A spraying drone needs a holder for its 6.85 kg battery, 111 mm long, 254 mm wide and 173 mm high, which is lifted out upward. It hangs between two beams, 25 mm wide with edges rounded to 2 mm and inner faces 260 mm apart, whose tops slope 12° down to the tail. From a datum midway between them, in the plane of their tops, M4 fixings lie 142.5 mm to each side and 100, 138, 150 and 166 mm back along the slope; on the left, power leads enter the beam through an 18 mm hole at 119 mm. The battery's base is to stand level, 193 mm below the datum. A tank ends 88 mm behind the datum, and hoses pass 215 mm behind it. A circuit board's cover reaches forward to 206 mm behind the datum; over the holder's rear its underside is 103 mm below the datum. Two 25 mm straps, 85 mm either side of the middle, loop round the battery, and a 12 mm foam pad behind it should be squeezed to 9 mm. Flight loads reach 2 g. We make 1,500 drones a year.

At 2 g the battery weighs about 135 N, little for a metal tray, so low mass and cheap tooling decide. One blank of 1.5 mm 5052-H32 sheet, laser-cut and folded, needs no dedicated mould, and this alloy takes the 2 mm inside bends.

The side walls rise to the beams and fold outward over their tops. The battery's weight therefore presses the flanges onto the beams, and the four screws on each side mainly locate them. The left flange has the extra 18 mm hole for the leads. It starts only 2 mm from the bend, and folding would pull it out of round, so it is laser-cut to 10 mm and milled out to 18 mm afterwards.

Inside, the bay measures 256 x 120 mm. That leaves 1 mm on each side of the battery and 9 mm behind it for the squeezed pad. Outside, the bay is 259 mm wide, 1 mm less than the gap between the beams; at the full 260 mm, one folded a few tenths too wide would jam on its way down. The end walls stop 86 mm above the underside, which keeps the rear one 5 mm below the circuit board's cover. Two slots in the floor, 3.5 x 28 mm, let the straps pass at the battery's rear edge. The corners between walls stay open, which makes folding simple and lets wash water out.

The part in build123d (millimetres):

```python
"""Battery bay. x points to the tail, y to the right and z up; the brief's datum is at (6.2, 0, 498.3)."""

import math
from build123d import *

CENTRE_Z, FRAME_SLOPE = 469, 12
BEAM_W = 25
BEAM_H = 60
BEAM_Y = 142.5
FRAME_IN = BEAM_Y - BEAM_W / 2
BEAM_TOP = BEAM_H / 2
STUB_SCREWS_X = (150, 166)
PLUG_WAY_D = 18
PLUG_X = 119
PLUG_SCREWS = 19
BATTERY = (111, 254, 173)  # 14 cells, 22 Ah, on its side
BAY_FROM, BAY_TO, BAY_Z, BAY_T, BAY_R, BAY_WALL_TOP, BAY_FLANGE = 97, 220, 304, 1.5, 2, 390, 23
STRAP_Y, STRAP_W, STRAP_T = 85, 25, 1.5
X, Y, Z = Vector(1, 0, 0), Vector(0, 1, 0), Vector(0, 0, 1)
FRAME = Pos(0, 0, CENTRE_Z) * Rot(0, FRAME_SLOPE, 0)


def point(place, *at):
    return (place * Pos(*at)).position


def rod(at, along, d, length, draft=0):
    """A round pin that narrows by its draft on the way from at."""
    plane = Plane(Vector(at), z_dir=Vector(along))
    return Solid.make_cone(d / 2, d / 2 - length * math.tan(math.radians(draft)), length, plane) if draft else Solid.make_cylinder(d / 2, length, plane)


def brick(x0, x1, y0, y1, z0, z1):
    return Solid.make_box(x1 - x0, y1 - y0, z1 - z0, Plane((x0, y0, z0)))


def outline(corners, plane=Plane.XY):
    """A flat face through corners (u, v) or (u, v, radius)."""
    if sum(a[0] * b[1] - a[1] * b[0] for a, b in zip(corners, [*corners[1:], corners[0]])) < 0:
        corners = corners[::-1]
    spots, edges, ends = [Vector(c[0], c[1]) for c in corners], [], []
    for k, c in enumerate(corners):
        a, b = (spots[k - 1] - spots[k]).normalized(), (spots[(k + 1) % len(spots)] - spots[k]).normalized()
        r, half = c[2] if len(c) > 2 else 0, math.radians(a.get_angle(b)) / 2
        ends.append((spots[k] + a * r / math.tan(half), spots[k] + (a + b).normalized() * (r / math.sin(half) - r), spots[k] + b * r / math.tan(half)) if r else (spots[k],) * 3)
    for k, (start, middle, end) in enumerate(ends):
        if (end - start).length > 1e-6:
            edges.append(Edge.make_three_point_arc(start, middle, end))
        if (ends[(k + 1) % len(ends)][0] - end).length > 1e-6:
            edges.append(Edge.make_line(end, ends[(k + 1) % len(ends)][0]))
    return plane * Face(Wire(edges))


def rounded(x0, x1, y0, y1, r=0):
    return [(x0, y0, r), (x1, y0, r), (x1, y1, r), (x0, y1, r)]


def drafted(face, along, length, draft=1):
    """The face drawn out along a direction, narrowing by its draft; a negative draft widens it."""
    along = Vector(along).normalized()
    face = face if face.normal_at().dot(along) > 0 else -face
    return Solid.extrude_taper(face, along * length, draft) if draft else Solid.extrude(face, along * length)


def tapered(corners, z0, z1, draft=1):
    return drafted(outline(corners, Plane.XY.offset(z0)), (0, 0, z1 - z0), abs(z1 - z0), draft)


BAY_OUT = FRAME_IN - 0.5  # play for the folding, so that the bay goes down between the beams
BAY_IN, BAY_FLANGE_X = BAY_OUT - BAY_T, (94.5, 198)
BATTERY_BACK = BAY_FROM + BAY_T + BATTERY[0]


def strap_slots():
    return [rounded(BATTERY_BACK - 1.5, BATTERY_BACK + STRAP_T + 0.5, y - STRAP_W / 2 - 1.5, y + STRAP_W / 2 + 1.5, 1) for y in (-STRAP_Y, STRAP_Y)]


def bay_side():
    """The flat of a side wall, in x and z, up to the bend onto the beam."""
    a, b = [point(FRAME, x, 0, BEAM_TOP - BAY_R) for x in BAY_FLANGE_X]
    low, gap = BAY_Z + BAY_T + BAY_R, BAY_T + BAY_R + 0.5
    a2, b2 = [point(FRAME, x, 0, BEAM_TOP - BAY_R - 8) for x in BAY_FLANGE_X]
    return [(BAY_FROM + gap, low), (BAY_TO - gap, low), (BAY_TO - gap, BAY_WALL_TOP), (b2.X, BAY_WALL_TOP + 14), (b2.X, b2.Z), (b.X, b.Z), (a.X, a.Z), (a2.X, a2.Z), (BAY_FROM + gap, a2.Z - 20)]


def bay_flange_holes(side):
    return [*[(x, 4.5) for x in (*STUB_SCREWS_X, PLUG_X - PLUG_SCREWS, PLUG_X + PLUG_SCREWS)], *[(PLUG_X, PLUG_WAY_D)] * (side < 0)]


def bend_section(u, v, du, dv, plane):
    """A quarter ring about (u, v), toward du and dv."""
    def arc(r):
        return [(u + du * r, v), (u + du * r, v + dv * r, r * 0.9999), (u, v + dv * r)]
    return outline([*arc(BAY_R + BAY_T), *arc(BAY_R)[::-1]], plane)


low, gap, edge = BAY_Z + BAY_T + BAY_R, BAY_T + BAY_R + 0.5, BAY_IN - BAY_R
with BuildPart() as bay:
    add([brick(BAY_FROM + gap, BAY_TO - gap, -edge, edge, BAY_Z, BAY_Z + BAY_T), brick(BAY_FROM + gap - 0.5, BAY_TO - gap + 0.5, 0.5 - edge, edge - 0.5, BAY_Z, BAY_Z + BAY_T)])
    for x, end in ((BAY_FROM, -1), (BAY_TO, 1)):
        extrude(bend_section(x - end * (gap - 0.5), low, end, -1, Plane.XZ), amount=edge - 0.5, both=True)
        add(brick(*sorted((x, x - end * BAY_T)), 0.5 - edge, edge - 0.5, low, BAY_WALL_TOP))
    for side in (-1, 1):
        extrude(bend_section(side * edge, low, side, -1, Plane.YZ.offset(BAY_FROM + gap)), amount=BAY_TO - BAY_FROM - 2 * gap, dir=X)
        extrude(outline(bay_side(), Plane.XZ.offset(-side * BAY_IN)), amount=BAY_T, dir=side * Y)
        add(FRAME * Solid.extrude(bend_section(side * (BAY_OUT + BAY_R), BEAM_TOP - BAY_R, -side, 1, Plane.YZ.offset(BAY_FLANGE_X[0])), X * (BAY_FLANGE_X[1] - BAY_FLANGE_X[0])))
        add(FRAME * brick(*BAY_FLANGE_X, *sorted((side * (BAY_OUT + BAY_R), side * (FRAME_IN + BAY_FLANGE))), BEAM_TOP, BEAM_TOP + BAY_T))
        add([FRAME * rod((x, side * BEAM_Y, BEAM_TOP), Z, d, BAY_T) for x, d in bay_flange_holes(side)], mode=Mode.SUBTRACT)
    add([tapered(slot, BAY_Z, BAY_Z + BAY_T, 0) for slot in strap_slots()], mode=Mode.SUBTRACT)

result = bay.part
```
